Maintenance staff want to see into the machine from the rear aisle while a guard keeps their hands out. This pane fills one strip of the back, between an opaque panel's mast on its left and a larger clear pane on its right.

Datum: the strip's centreline, at its middle height. The opaque panel ends at x = -106.5 and the next pane begins at x = 104.5. The steel sill and beam to which it is fixed overlap it at z = ±553. Fixing points:
- x = -88.5: z = -460.5, -170.5, 159.5 and 459.5, on the mast;
- x = 75.5: z = ±553, on sill and beam, and z = -170.5 and 159.5, where clamps tie it to the next pane.

Each point has an M4 screw in a steel sleeve, 7 mm in diameter and 5 long under a 16 mm flange. The room may be 20 K warmer or colder than at fitting. Twelve a year.

It must be clear and must not shatter if a tool hits it, so I choose PET sheet over glass. It is 5 mm thick to match the sleeves, which are there to take the screws' pull. At 5 mm long they don't always do so: 5 mm sheet can come 5%, or 0.25 mm, too thick, and then the flanges squeeze the pane and hinder its growth. So I ask the sleeves' designer for ones 5.5 mm long under the flange, which leave the pane 0.25 to 0.75 mm of play. They must be there before the pane is fitted. The model below draws the pane alone, without its sleeves.

Heat decides the holes. PET grows by roughly 0.07 mm per metre and kelvin. From the middle to the outermost fixing is 553 mm, so 20 K moves that point by about 0.8 mm. Holes of 10 mm round the 7 mm sleeves leave 1.5 each way, and the 16 mm flanges still cover them by 1.5 mm at the worst.

The pane is 205 wide. That leaves 4 mm to the panel and 2 mm to the next pane, so neighbours don't push on each other. At 1,140 high it reaches 17 mm past the upper and lower fixings.

Laser cutting makes outline and holes in one pass. The corners are rounded to 5 mm.

The part in CadQuery (millimetres):

```python
"""Rear pane."""

import cadquery as cq

LENGTH = 1820
POST_WIDE = 80
POST_X = (LENGTH - POST_WIDE) / 2
MAST_LENGTH, MAST_XS, MAST_Z = 1058, (-264, 118), 731.5
MAST_SPAN, MAST_CENTRE, MAST_MID = MAST_XS[1] - MAST_XS[0], sum(MAST_XS) / 2, MAST_Z + MAST_LENGTH / 2
MAST_BOLT = 16
MIDDLE_PANE = (MAST_XS[1] + 2, 325)
PANE_H = 1140
PANE_T = 5
SEAM_XS = (298, 354)
PANE_XS, PANE_ROWS, PANE_ZS = (-690, -480, *SEAM_XS, 600), 1106, (800, 1090, 1420, 1720)


def about(size, middle=0):
    return middle - size / 2, middle + size / 2


def pane_bolts(end):
    return [(x, MAST_MID + end * PANE_ROWS / 2) for x in PANE_XS]


PANE_BOLTS = [*pane_bolts(-1), *pane_bolts(1), *[(x, z) for x in SEAM_XS for z in PANE_ZS[1:3]],
              *[(x, z) for x in (-POST_X, *about(MAST_SPAN + 2 * MAST_BOLT, MAST_CENTRE), POST_X) for z in PANE_ZS]]


def pane(left, right):
    """Between two places along the frame. Its holes have play on their sleeves, so that it can grow when warm."""
    frame = cq.Workplane("XZ", origin=(-(left + right) / 2, 0, -MAST_MID))
    return (
        cq.Workplane("XZ")
        .rect(right - left, PANE_H)
        .extrude(-PANE_T)
        .edges("|Y")
        .fillet(5)
        .copyWorkplane(frame)
        .pushPoints([(x, z) for x, z in PANE_BOLTS if left < x < right])
        .hole(10)
    )


result = pane(*MIDDLE_PANE)
```
